- Where it sits: between the end of an M10 clamp screw and a hollow column, in the wall of a sliding collar.
- What it does: passes on the screw's force so that the collar holds by friction and the column keeps its finish.
- Column: polished stainless tube, 80 mm square, 3 mm wall. A row of 6.3 mm holes, 25 mm apart, runs up the middle of this face, and the clamp may land on one.
- Datum: the column's face. With the collar centred, its wall lies from 2 to 5 mm away and has a 30 mm round hole on the screw's axis. Behind it, at 5 mm, is a solid steel block that carries the screw.
- Play: the collar slides on plastic strips inside its wall, 1.5 mm thick as drawn and picked from 1 to 2.5 mm to suit the tubes. They leave 1 mm of play at most from side to side, so wall and block can come 0.5 mm nearer to the column, or go 0.5 mm further away.
- Force: about 2.5 kN from a hand-tightened knob.
- It must not drop out when the screw is slack.
- Quantity: 200 a year.

A bare screw end would press 2.5 kN onto less than 60 mm², over 40 MPa, and could land on the edge of a hole. A disc 29.5 mm across spans the 6.3 mm holes and brings the pressure down to about 4 MPa.

Brass is softer than the stainless column, so the pad takes the marks. It also turns cleanly from bar.

The thickness follows from the pocket. Between column and block there are 5 mm with the collar centred, but only 4.5 mm when it leans this way onto its strips, and 4 mm with the thinnest strips. A pad of 4.8 mm, which fits the centred pocket, is 0.3 to 0.8 mm too thick for these: it rubs on the column or jams, even with the screw slack. So the pad is 3.8 mm thick, which leaves 0.2 mm in the tightest pocket. It still can't slip out sideways, because the gap beside the hole is 3.5 mm at most, with the thickest strips and all the play on this side.

Both faces are flat with 0.5 mm chamfers, so it can go in either way round and no sharp edge meets the column.

The model, in CadQuery:

```python
"""Clamp pad. Spreads a knob's force, so that it doesn't dent the column."""

import cadquery as cq

CLAMP_PAD_D = 29.5
CLAMP_PAD_T = 3.8  # under the tightest pocket, 4, and over the widest gap beside the hole, 3.5

result = (
    cq.Workplane("XY")
    .circle(CLAMP_PAD_D / 2)
    .extrude(CLAMP_PAD_T)
    .faces("<Z or >Z")
    .edges()
    .chamfer(0.5)
)
```
